- Backbone of a two-finger gripper. Y is the fingers' travel; heights count from the mounting adapter's face.
- Adapter: M3 screws at (±14.3, ±10.5).
- Two guide rails, 9 × 6.5 × 79 mm, centred at Y = ±47 on a seat at height 29; M3 screws every 20 mm.
- Carriages, 39.9 long, run 2 mm above that seat. Their centres travel from 27 to 67 mm, and the frame must stop them at 67.
- Gear motor: 22 mm wide, hung from a face at height 25; 8 mm pilot, M3 screws at Y = ±11.5.
- Racks: backs at X = ±13.6, heights 44.4 to 49.4. The pinion pushes each outward with 28 N.
- Circuit board, 27 × 54 mm, hung below at Y = -57; M2.5 screws at (-8, -34) and (8, -80).
- Case halves: screwed to side faces 34.2 mm apart, M2.5 at (Y, height) = (±21, 21.5). The frame shows through openings 144 × 13 mm, centred at height 10.5. Just beyond Y = ±26 the case's floor passes under the cheeks and reaches up to height 4.5.
- Each guide bears 3.7 N m.
- 1,500 a year.

Rails, pinion and motor must line up, so one piece holds them all. It is milled from a 6061-T6 block on two sides, and its visible flanks are left bright.

The section is an upturned channel with a 4 mm web: rails above, motor and board below. In the middle the cheeks are 5.6 mm thick, enough for the adapter's M3 threads, with 23 mm between them for the motor. Beyond Y = ±26 they thin to 2.5 mm, which makes room for the 27 mm board.

Both rails lie in one groove, 9.2 mm wide. Pushed against the same flank, they line up without adjustment.

Beside the pinion, two posts 16 mm long and 2.95 mm thick back the racks, with 0.55 mm left for a sliding strip and its play. Under 28 N a post bends by about 0.02 mm.

Lips at both ends rise past the carriages' undersides and stop them after 40 mm.

The part in FreeCAD (millimetres):

```python
"""Hand frame."""

import FreeCAD as App
import Part
from FreeCAD import Vector

FINGER_STROKE = 40
PITCH = {2: 0.4, 2.5: 0.45, 3: 0.5, 4: 0.7, 5: 0.8, 6: 1, 8: 1, 12: 1, 20: 1}  # from 8 up, fine threads
CLEARANCE = {2: 2.4, 2.5: 2.9, 3: 3.4, 4: 4.5, 6: 6.6, 8: 9}
SUNK_HEAD = {2: 4.48, 2.5: 5.6, 3: 6.72, 4: 8.96}
SUNK = 0.1  # a countersunk head under a flat face
ADAPTER_T = 8
STRIP_SCREWS = (21, 29.5)
FRAME_L, FRAME_HALF, FRAME_Z, FRAME_T, FRAME_CHEEK = 179, 17.1, 33, 4, 26
FRAME_WAIST, FRAME_WALL, FRAME_RELIEF, FRAME_LIP, FRAME_CORNER = 11.5, 2.5, 12.7, 43, 5.5
FRAME_SCREWS = [(x, y) for x in (-14.3, 14.3) for y in (-10.5, 10.5)]
RAIL_LEDGE, GUIDE_L, GUIDE_PLAY, GUIDE_STRIP = 0.6, 16, 0.05, 0.5  # the rails lie in one groove, and a lined post backs each rack at the pinion
RAIL = (9, 6.5, 79)
RAIL_Y = 47
RAIL_SCREWS = (-30, -10, 10, 30)
RAIL_PLAY = 0.2  # both rails are pushed against the groove's -X flank as they are screwed down, and its other flank stands this far off
CARRIAGE = (20, 10, 39.9)
CARRIAGE_Y = 27
FRAME_STOP = CARRIAGE_Y + CARRIAGE[2] / 2 + FINGER_STROKE
JAW_Z = FRAME_Z + FRAME_T + CARRIAGE[1]
JAW_T = 5.4
RACK_Z = JAW_Z + JAW_T
RACK_T = 5
RACK_BACK = 13.6
GUIDE_X = RACK_BACK + GUIDE_PLAY + GUIDE_STRIP
GEAR_MOTOR_SCREWS = (-11.5, 11.5)
HAND_BOARD_Y = -57
HAND_BOARD_SCREWS = [(-8, -23), (8, 23)]
UP, DOWN = Vector(0, 0, 1), Vector(0, 0, -1)


def block(width, length, height, x=0, y=0, z=0):
    """A box centred on x and y that stands on z."""
    return Part.makeBox(width, length, height, Vector(x - width / 2, y - length / 2, z))


def bore(place, into, d, depth):
    """A round cutter that starts a little outside the face."""
    return Part.makeCylinder(d / 2, depth + 0.3, place - into * 0.3, into)


def tapped(place, into, m, thread, through=False):
    if through:
        return bore(place, into, m, thread + 2.1 * PITCH[m])
    d = m - PITCH[m]
    depth = thread + 2 * PITCH[m]
    tip = Part.makeCone(d / 2, 0, 0.3 * d, place + into * depth, into)
    return bore(place, into, m, thread).fuse([bore(place, into, d, depth), tip])


def cleared(place, into, m, depth, sunk):
    """A clearance hole; sunk: a countersunk head lies this far down."""
    r = SUNK_HEAD[m] / 2 + sunk
    head = Part.makeCone(r + 0.3, 0, r + 0.3, place - into * 0.3, into)
    return bore(place, into, CLEARANCE[m], depth + 0.5).fuse(head)


def hand_frame_holes():
    front = FRAME_Z + FRAME_T
    holes = [tapped(Vector(x, y, ADAPTER_T), UP, 3, 7) for x, y in FRAME_SCREWS]
    holes += [tapped(Vector(0, side * (RAIL_Y + y), front), DOWN, 3, FRAME_T, True) for side in (-1, 1) for y in RAIL_SCREWS]
    holes.append(bore(Vector(0, 0, front), DOWN, 8, FRAME_T + 1))
    holes += [cleared(Vector(0, y, front), DOWN, 3, FRAME_T, SUNK) for y in GEAR_MOTOR_SCREWS]
    holes += [tapped(Vector(x, HAND_BOARD_Y - y, front + RAIL_LEDGE), DOWN, 2.5, FRAME_T + RAIL_LEDGE, True) for x, y in HAND_BOARD_SCREWS]
    holes += [tapped(Vector(side * FRAME_HALF, y, STRIP_SCREWS[1]), Vector(-side, 0, 0), 2.5, FRAME_HALF - FRAME_WAIST, True)
              for side in (-1, 1) for y in (-STRIP_SCREWS[0], STRIP_SCREWS[0])]
    return holes


def make_hand_frame():
    """A channel whose bright sides show through the case; the lips at its ends stop the carriages.
    z = 0 lies 8 mm below the adapter's face, from which the brief counts heights."""
    front = FRAME_Z + FRAME_T
    frame = block(2 * FRAME_HALF, FRAME_L, FRAME_LIP - ADAPTER_T, z=ADAPTER_T)
    frame = frame.cut(block(2 * FRAME_WAIST, FRAME_L, FRAME_Z - ADAPTER_T, z=ADAPTER_T))
    frame = frame.cut(block(2 * FRAME_HALF, 2 * FRAME_STOP, 10, z=front + RAIL_LEDGE))
    frame = frame.cut(block(RAIL[0] + RAIL_PLAY, FRAME_L, 10, x=RAIL_PLAY / 2, z=front))

    for side in (-1, 1):
        guide = block(FRAME_HALF - GUIDE_X, GUIDE_L, RACK_Z + RACK_T - front, x=side * (FRAME_HALF + GUIDE_X) / 2, z=front)
        frame = frame.fuse(guide)
    frame = frame.removeSplitter()

    for side in (-1, 1):
        y = side * (FRAME_CHEEK + FRAME_L / 2)
        pocket = block(2 * (FRAME_HALF - FRAME_WALL), FRAME_L, FRAME_Z, y=y)
        pocket = pocket.makeFillet(FRAME_CORNER, [e for e in pocket.Edges if e.BoundBox.ZLength > 1])
        frame = frame.cut(pocket)
        frame = frame.cut(block(2 * FRAME_HALF, FRAME_L, FRAME_RELIEF, y=y))

    return frame.cut(hand_frame_holes()).removeSplitter()


result = make_hand_frame()
Part.show(result)
```
